Where two hollow castings of an X-ray machine meet, a bundle of cables and water hoses passes from one to the other. It must be held in the middle of the opening, away from the metal edges.

1. Opening: 88 x 40 mm with 10 mm corner radii, as sand-cast, so up to about 1 mm larger or smaller. It keeps the same section for well over 20 mm of depth, but bends toward one short side from the mouth on, with a middle radius of 110 mm.
2. Bundle: 28 mm diameter, centred in the opening.
3. The plugs on the lines are larger than the bundle, and the lines are in place before this part is fitted.
4. It must hold without screws, and come out by hand at service.
5. Warm, dry air; a water hose may sweat.
6. 200 a year.

Holding by its own spring, and opening round lines already laid, both call for rubber. EPDM stands warmth and moisture. The shape is flat, so it is laser-cut from 8 mm sheet without a mould.

The outline is 90 x 42 mm, 1 mm oversize on each side. An oversize of 0.3 mm on each side does not ensure a grip: in an opening cast 1 mm larger such a grommet is 0.4 mm loose, and closing the slit takes another 0.5 mm off its height on that side. The outline of 90 x 42 mm leaves 0.5 mm of squeeze in height even in the largest opening with the slit shut. In the smallest, 87 x 39 mm, the rubber and its slit must give way by 3 mm in width and height, so the grommet is worked in and out one edge first. Over 8 mm of depth the bend shifts the walls by no more than 0.5 mm, which the rubber then follows. The central hole is 28 mm, the size of the bundle.

A 0.5 mm slit runs from the hole to one short side. The grommet is opened there, laid round the bundle and pushed home, and the opening then presses the slit shut. Above and below the hole the rubber is 7 mm high, and an opening of 40 mm leaves 6 mm of it between lines and metal.

The part in OpenSCAD (millimetres):

```openscad
// Neck grommet.

$fn = 96;

NECK_WAY = [88, 40];
NECK_BUNDLE = 28;
NECK_GROMMET_T = 8;
eps = 0.01;

module centred(length, width, r) {
    offset(r)
        square([length - 2 * r, width - 2 * r], center = true);
}

difference() {
    linear_extrude(NECK_GROMMET_T)
        centred(NECK_WAY[0] + 2, NECK_WAY[1] + 2, 10);  // grips even in an opening cast 1 larger, with the slit shut

    translate([0, 0, -eps])
        cylinder(d = NECK_BUNDLE, h = NECK_GROMMET_T + 2 * eps);

    // the slit opens round the bundle
    translate([0, -0.25, -eps])
        cube([NECK_WAY[0], 0.5, NECK_GROMMET_T + 2 * eps]);
}
```
